The base of a painted television cabinet needs a front member that stands on adjustable feet and hides the front edge of the bottom panel, an 18 mm MDF board 1,474 mm long in front, with its underside 30 mm above the floor. From the middle of that edge, the feet belong 318 and 692 mm to each side; each has an M6 x 16 stud in a knock-in nut (ribbed barrel 8 mm, flange 19 mm), holds the member 4 mm off the floor and takes up to 400 N, while door pivots in 8 mm holes, 9 mm behind the edge, pull the panel forwards with about 270 N. Side members continue round both corners at 90 degrees with no cut ends showing; nothing may project more than 25 mm before the edge or rise above the panel's top face, and 3,000 are needed a year.

The member has to carry the panel and also back its edge, so I give it a stepped section, 44 mm wide and 44 mm high. The panel lies on a ledge 26 mm deep. In front of it, an 18 mm upstand rises flush with the panel's top face and is glued to its edge, which backs the 5 mm of MDF left in front of each pivot hole.

Planed pine suits this: it is cheap, takes paint and is easily rebated along the grain. Both ends are mitred at 45 degrees to hide the end grain, and a 10 mm bevel lightens the top edge. Four 4 x 40 screws, countersunk from below, go 14 mm into the panel.

The holes for the feet are 7.9 mm, so that the nuts' ribs bite, and 18 mm deep for the studs. They lie 4 mm behind the panel's edge, in the middle of the section, where the whole flange bears on wood.

The part in FreeCAD (millimetres):

```python
"""Front plinth.

The origin is below the middle of the panel's front edge, at the plinth's underside, 4 mm above the floor; y runs back and z up.
"""

import FreeCAD as App
import Part
from FreeCAD import Vector

WIDTH = 1524
OVERHANG = 25
BOARD = 18  # square edges are sanded off by 0.4 before painting, and drawn sharp
DECK = 48  # floor to the bottom panel's face
UNDER = DECK - BOARD
CASE_X = WIDTH / 2 - OVERHANG
POST_W = 45
POST_X = CASE_X - POST_W
BAY_X = 300  # half the centre opening
DIVIDER_X = BAY_X + BOARD
PLINTH_OUT, PLINTH_BEVEL = 18, 10
LEDGE = 26
GLIDE_H = 4  # floor to the plinth
GLIDE_STUD = 16
NUT_D = 8
NUT_GRIP = 0.1
GLIDE_IN = (LEDGE - PLINTH_OUT) / 2  # the middle of the plinth
FRONT_GLIDE_X = (DIVIDER_X, POST_X)
SCREW_CLEAR = 4.5
SCREW_HEAD = 8
PLINTH_SCREW_X = (-630, -210, 210, 630)
PLINTH_SCREW_IN = 13


def polygon_face(points):
    return Part.Face(Part.makePolygon(points + points[:1]))


def plinth_section(x):
    """The bevelled face stands outside the case, and the bottom panel lies on the ledge."""
    high, ledge = DECK - GLIDE_H, UNDER - GLIDE_H
    return polygon_face([Vector(x, y, z) for y, z in [
        (-PLINTH_OUT, 0), (LEDGE, 0), (LEDGE, ledge), (0, ledge), (0, high),
        (PLINTH_BEVEL - PLINTH_OUT, high), (-PLINTH_OUT, high - PLINTH_BEVEL),
    ]])


# The ends are mitred at 45 degrees through the case's front corners.
mitred = polygon_face([
    Vector(-CASE_X - PLINTH_OUT, -PLINTH_OUT, 0), Vector(CASE_X + PLINTH_OUT, -PLINTH_OUT, 0),
    Vector(CASE_X - LEDGE, LEDGE, 0), Vector(-CASE_X + LEDGE, LEDGE, 0),
]).extrude(Vector(0, 0, DECK))

half_length = CASE_X + PLINTH_OUT
plinth = plinth_section(-half_length).extrude(Vector(2 * half_length, 0, 0)).common(mitred)

for x in PLINTH_SCREW_X:
    foot = Vector(x, PLINTH_SCREW_IN, 0)
    plinth = plinth.cut(Part.makeCylinder(SCREW_CLEAR / 2, UNDER, foot))
    plinth = plinth.cut(Part.makeCone(SCREW_HEAD / 2, 0, SCREW_HEAD / 2, foot))

for s in (-1, 1):
    for x in FRONT_GLIDE_X:
        plinth = plinth.cut(Part.makeCylinder(
            (NUT_D - NUT_GRIP) / 2, GLIDE_STUD + 2, Vector(s * x, GLIDE_IN, 0)))

result = plinth
Part.show(result)
```
